- Floor frame of a balance's glass chamber. It holds two fixed panes, guides two sliding doors and catches spills.
- Datum: x = 0 centreline, y rearward, z above the bench. Pan axis at y = -14.
- Stands on a housing with a plateau at z = 83, 188 mm wide, and a 23° console in front. Pilot holes of 2.3 mm at (±68, -78) and (±68, 40).
- Behind it, on the housing's deck at z = 80, stands an upright 59 mm wide, centred on x = 0, with its front face at y = 105.6.
- Fixed panes, 3 mm, bent: outer faces R476.5 with apex y = -105, and R546.5 with apex y = 101.5; they end at x = ±90.
- Side doors, 3 mm: outer faces x = ±93.5, lower edge z = 90.5, shut from y = -96 to 93. They slide 134 mm rearward.
- Pan underside at z = 99, hub 9 mm. Pressed, the pan sinks 2 mm and must then rest here with 25 N.
- A contact spring, 5.5 mm, rises at (0, 35) to the loose floor sheet.
- Also holds an 18 x 6 mm bubble level.
- 3,000 a year.

Grooves, tray and collar in one piece need no sealing, and at 3,000 a year a mould pays: ABS, 2.5 mm walls, drafted along one pull.

- The skirt follows the housing's slopes and drops over the plateau.
- The grooves are 3.6 mm wide, 0.3 mm of play on each side of the glass. Beside the doors the outer lip is interrupted; its ends flare by 1.5 mm over 8 mm and lead a closing door back in.
- The tray's floor lies at z = 86.7, below the inner lip at 93, so a spill doesn't run into the grooves. The floor sheet lies 1.5 mm higher, at z = 88.2, on eight pads of 6 mm and on the four screw wells, whose raised edges also keep a spill from the screws. Flat on the tray's floor, the sheet would leave no room for a rim round the contact spring's hole, and a spill would drip through. The rim is 1 mm high and ends 0.5 mm under the sheet; the tray has room for about 30 ml below its top. At 2.5 mm thick the floor clears the plateau by 1.2 mm.
- A collar round the pan's hub rises to z = 97. It bars spills and is the pan's stop after 2 mm. It also reaches down to the plateau, so 25 N goes into the housing and not into the tray. Its bore leaves the hub 1.5 mm.
- Gussets at the rear corners rise to z = 113.
- A dip of 26 mm near the front lets a finger get under the floor sheet. It reaches 2.5 mm below the sheet, and its underside clears the plateau by 0.2 mm.
- The level sits in a cup at the rear right.

The part in CadQuery (millimetres):

```python
"""Lower frame."""

from math import radians, sqrt, tan
import cadquery as cq

WALL = 2.5
DRAFT = 1
TAIL_Y = 140
DECK_Z = 80
SHOULDER_Y = -10
SHOULDER_R = 110
WING_Y = -41
WING_Z = 81.5
WING_R = 130
PLATEAU_Z = 83
SLOPE, CONSOLE_Y, CONSOLE_Z = 23, -104, 71.3
SHIELD_X, FRONT_Y, FRONT_R, REAR_Y, REAR_R = 97, -108.5, 480, 105, 550
GLASS, GLASS_IN, PLAY, INNER_LIP = 3, 3.5, 0.3, 2.2
GROOVE_OUT, GROOVE_IN = GLASS_IN - PLAY, GLASS_IN + GLASS + PLAY
TRAY_IN = GROOVE_IN + INNER_LIP
DOOR_X = SHIELD_X - GLASS_IN
TRAY_Z = 86.7
REST_Z = 88.2  # the floor sheet lies here, on pads and screw wells
PADS = [(-75, 82), (50, 82), (-80, -19), (80, -19), (-30, -14), (30, -14), (-30, -82), (30, -82)]
PAD_D = 6
TRACK_Z = 90.5
RIM_Z = 93
REAR_RIM_Z = 97
OPEN_TRACK, LEAD_IN, LEAD_L = (-76, 38), 1.5, 8
DIP_D = 26
DIP_Y = -85
EARTH_AT = (0, 35)
EARTH_HOLE = 7
EARTH_RIM_D, EARTH_RIM_H = 10, 1  # keeps a spill out of the hole
GUSSET_X, GUSSET_Y, GUSSET_Z = 75.5, 42, 113
LEVEL_AT = (76, 70)
LEVEL_D = 18
LEVEL_RING_D = 27
FRAME_SCREWS, FRAME_SCREW_Z = [(x, y) for x in (-68, 68) for y in (-78, 40)], 85.3
UPRIGHT_W = 59
PAN_Y = -14
COLLAR_D, COLLAR_BORE, COLLAR_Z = 17, 12, 97  # spill collar and overload seat


def sag(radius, x):
    return radius - sqrt(radius**2 - x**2)


def taper(plan, z0, z1, draft=0):
    """A prism over plan from z0 to z1 that narrows on its way by the draft."""
    prism = plan.extrude(abs(z1 - z0), combine=False, taper=draft)
    if z1 < z0:
        prism = prism.mirror("XY")
    return prism.translate((0, 0, z0))


def across(points, corner, radius):
    """A side outline (y, z) drawn across the whole width, with one corner rounded."""
    return (
        cq.Workplane("YZ", origin=(-200, 0, 0))
        .polyline(points)
        .close()
        .extrude(400)
        .edges(cq.selectors.NearestToPointSelector((0, *points[corner])))
        .fillet(radius)
    )


def disc(d, at=(0, 0)):
    return cq.Workplane().moveTo(*at).circle(d / 2)


def rounded(w, h, r, at=(0, 0)):
    return cq.Workplane().placeSketch(
        cq.Sketch().push([at]).rect(w, h).reset().vertices().fillet(r)
    )


def shield_plan(inset=0, half=None):
    x = half or SHIELD_X - inset
    front = FRONT_Y + inset + sag(FRONT_R - inset, x)
    rear = REAR_Y - inset - sag(REAR_R - inset, x)
    return (
        cq.Workplane()
        .moveTo(-x, front)
        .threePointArc((0, FRONT_Y + inset), (x, front))
        .lineTo(x, rear)
        .threePointArc((0, REAR_Y - inset), (-x, rear))
        .close()
    )


def below_shoulder():
    turn = radians(50)
    knee = SHOULDER_Y - SHOULDER_R * tan(turn / 2)
    return across(
        [(knee - DECK_Z / tan(turn), 0), (300, 0), (300, DECK_Z), (knee, DECK_Z)], 3, SHOULDER_R
    )


def below_console():
    rise = tan(radians(SLOPE))
    knee = CONSOLE_Y + (WING_Z - CONSOLE_Z) / rise
    return across(
        [(knee - WING_Z / rise, 0), (WING_Y + 4, 0), (WING_Y, WING_Z), (knee, WING_Z)], 3, WING_R
    )


def saddle():
    """What the lower frame's skirt sits on."""
    return below_shoulder().union(below_console())


def level_plan(grow=0):
    """The platform round the level, which runs on into the corner."""
    r = LEVEL_RING_D / 2 + grow
    return rounded(60, 60, r, (LEVEL_AT[0] + 30 - r, LEVEL_AT[1] + 30 - r))


def level_pocket():
    """Cores the platform out from below"""
    plan = (
        taper(level_plan(-WALL - 1), -1, 0)
        .intersect(taper(shield_plan(TRAY_IN + 1), -1, 0))
        .cut(taper(disc(LEVEL_D + 8.4, LEVEL_AT), -1, 0))
        .faces(">Z")
        .wires()
        .toPending()
        .offset2D(1)
    )
    return taper(plan, TRAY_Z - WALL, RIM_Z - WALL, 3)


def make_gussets():
    side = (
        cq.Workplane("YZ", origin=(-SHIELD_X, 0, 0))
        .moveTo(GUSSET_Y, RIM_Z)
        .radiusArc((REAR_Y - 16, GUSSET_Z), 120)
        .lineTo(REAR_Y, GUSSET_Z)
        .lineTo(REAR_Y, RIM_Z)
        .close()
        .extrude(2 * SHIELD_X)
    )
    return (
        taper(shield_plan(GROOVE_IN), RIM_Z, GUSSET_Z, 0.6)
        .cut(taper(shield_plan(TRAY_IN - 0.2), GUSSET_Z, RIM_Z, 0.6))
        .intersect(side)
        .cut(taper(rounded(2 * GUSSET_X + 1, 60, 1, (0, REAR_Y)), GUSSET_Z, RIM_Z, 2))
    )


def make_outer_lip():
    (y0, y1), mouth = OPEN_TRACK, SHIELD_X - GROOVE_OUT + LEAD_IN
    side = [
        (mouth - 2 * LEAD_IN, y0 - 2 * LEAD_L),
        (mouth, y0),
        (mouth, y1),
        (mouth - 2 * LEAD_IN, y1 + 2 * LEAD_L),
    ]
    doors = cq.Workplane().moveTo(0, (y0 + y1) / 2).rect(3 * SHIELD_X, y1 - y0)
    lead_ins = cq.Workplane().polyline(side + [(-x, y) for x, y in reversed(side)]).close()
    run_outs = (
        cq.Workplane()
        .pushPoints([(s * (DOOR_X - GLASS / 2), REAR_Y - 5) for s in (-1, 1)])
        .rect(GLASS + 2 * PLAY, 30)
    )
    lip = taper(shield_plan(), TRACK_Z, RIM_Z)
    for plan in (shield_plan(GROOVE_OUT), doors, lead_ins, run_outs):
        lip = lip.cut(taper(plan, TRACK_Z, RIM_Z))
    return lip


def make_rear_rim():
    door = SHIELD_X - GROOVE_IN
    return (
        taper(shield_plan(half=door), RIM_Z, REAR_RIM_Z, DRAFT)
        .cut(taper(shield_plan(GROOVE_OUT - 0.1, half=SHIELD_X), REAR_RIM_Z, RIM_Z, DRAFT))
        .intersect(
            cq.Workplane(origin=(0, 0, RIM_Z)).box(
                2 * SHIELD_X, TAIL_Y, REAR_RIM_Z - RIM_Z, centered=(True, False, False)
            )
        )
    )


def make_lower_frame():
    frame = (
        taper(shield_plan(-0.45), 65, TRACK_Z, DRAFT)
        .cut(taper(shield_plan(WALL - 0.4), 65, TRACK_Z - WALL, DRAFT))
        .cut(saddle())
        .union(taper(shield_plan(GROOVE_IN), TRAY_Z - WALL, RIM_Z))
        .cut(taper(shield_plan(TRAY_IN), RIM_Z, TRAY_Z, DRAFT))
    )
    # outer lip: open beside the doors, with a lead-in at each end, and where they run out at the rear
    frame = (
        frame.union(make_outer_lip())
        .union(make_rear_rim())
        .cut(taper(rounded(UPRIGHT_W + 0.5, 20, 1, (0, REAR_Y)), REAR_RIM_Z, RIM_Z, 3))
        .union(make_gussets())
    )
    # dip for a finger, and rimmed hole for the earth spring
    frame = (
        frame.union(taper(disc(DIP_D + 2 * WALL, (0, DIP_Y)), REST_Z - WALL, REST_Z - 2 * WALL, 3))
        .cut(taper(disc(DIP_D, (0, DIP_Y)), REST_Z, REST_Z - WALL, 3))
        .union(taper(disc(EARTH_RIM_D, EARTH_AT), TRAY_Z, TRAY_Z + EARTH_RIM_H, DRAFT))
        .cut(taper(disc(EARTH_HOLE, EARTH_AT), REST_Z, TRAY_Z - 3))
    )
    # cup for the level
    platform = taper(level_plan(), TRAY_Z, RIM_Z, 3).intersect(
        taper(shield_plan(GROOVE_IN), TRAY_Z, RIM_Z)
    )
    frame = (
        frame.union(platform)
        .cut(level_pocket())
        .union(taper(disc(LEVEL_D + 6, LEVEL_AT), TRAY_Z - WALL, PLATEAU_Z, 3))
        .cut(taper(disc(LEVEL_D + 1.5, LEVEL_AT), RIM_Z, PLATEAU_Z + 2, 3))
    )
    # spill collar, which stands on the housing, screw wells, and pads for the floor sheet
    wells = cq.Workplane().pushPoints(FRAME_SCREWS).circle(5.5)
    pads = cq.Workplane().pushPoints(FRAME_SCREWS).circle(5.5).pushPoints(PADS).circle(PAD_D / 2)
    return (
        frame.union(taper(disc(COLLAR_D, (0, PAN_Y)), TRAY_Z, COLLAR_Z, 0.6))
        .union(taper(disc(COLLAR_D, (0, PAN_Y)), TRAY_Z - WALL, PLATEAU_Z, DRAFT))
        .cut(taper(disc(COLLAR_BORE + 0.5, (0, PAN_Y)), PLATEAU_Z, COLLAR_Z, DRAFT))
        .union(taper(wells, PLATEAU_Z, TRAY_Z - WALL))
        .union(taper(pads, TRAY_Z, REST_Z, DRAFT))
        .copyWorkplane(cq.Workplane(origin=(0, 0, REST_Z)))
        .pushPoints(FRAME_SCREWS)
        .cboreHole(3.2, 7, REST_Z - FRAME_SCREW_Z, 6)
    )


result = make_lower_frame()
```
